Two ledges in a laser cutter's cabinet carry the rails of its gantry. Please design the cross member that joins their rear ends and holds the gantry's motor. We build 200 a year.

Positions are from the cabinet's lower front left corner: x to the right, y back, z up. The left wall's face is at x = 1.2 and the right one's at x = 1168. Both ledges end at y = 880, with their tops at z = 387 and 3 mm thick. A sheet-metal shelf passes overhead with its underside at z = 423, from y = 823 to the back.

The motor's bracket lies flat against the front of your part at y = 880. It has two holes for M4 screws at x = 621, z = 382.9 and 414.9, which can only be driven from the front. The motor gives 0.4 N m about the x axis. Everything around is welded steel.

The screws can be reached only from the front, so the thread must be in the tie itself. The wall of a 2 mm tube would hold barely three turns of M4; a 4 mm plate holds more than five. The load is small: 0.4 N m over screws 32 mm apart is 12.5 N on each.

So the tie is a flat strip of S235, 4 mm thick, 60 high and 1166.8 long, standing on edge between the walls. Its top edge meets the shelf at z = 423 and is welded to it, and the shelf then stiffens the strip against bending forward and back. Its lower edge is at z = 363, which leaves 21 mm below the ledges' undersides for their welds.

The outline is laser cut; the two holes are drilled and tapped M4. There are no folds, so the front face stays flat for the bracket and the ledges' ends. It is powder coated with the cabinet.

The part in CadQuery (millimetres):

```python
"""Drive tie."""

import cadquery as cq

SKIN = 1.2
PLATE = 2
HEAVY = 3
TIE_TUBE = (20, 60)
COLUMN_X = 1165
PARTITION_X = COLUMN_X + HEAVY
BAY_Z = 425
DRIVE_TIE_T = 4
BED_X = 585
LEDGE_Z = 387
LEDGE_Y = (50, 880)
BLOCK = (45.4, 27, 13)
PULLEY_D = 12.2
NEMA17_LENGTH = 40
END_T = 5
GIRDER_Z = LEDGE_Z + BLOCK[2] + END_T
Y_BELT_Z = GIRDER_Z - PULLEY_D / 2
Y_MOTOR_SCREWS = [(NEMA17_LENGTH / 2 + 16, s * 16) for s in (-1, 1)]


def make_drive_tie():
    top = BAY_Z - PLATE
    return (
        cq.Workplane("XY", origin=(SKIN, LEDGE_Y[1], top - TIE_TUBE[1]))
        .box(PARTITION_X - SKIN, DRIVE_TIE_T, TIE_TUBE[1], centered=False)
        .copyWorkplane(cq.Workplane("XZ", origin=(BED_X, LEDGE_Y[1], Y_BELT_Z)))
        .pushPoints(Y_MOTOR_SCREWS)
        .hole(4)
    )


result = make_drive_tie()
```
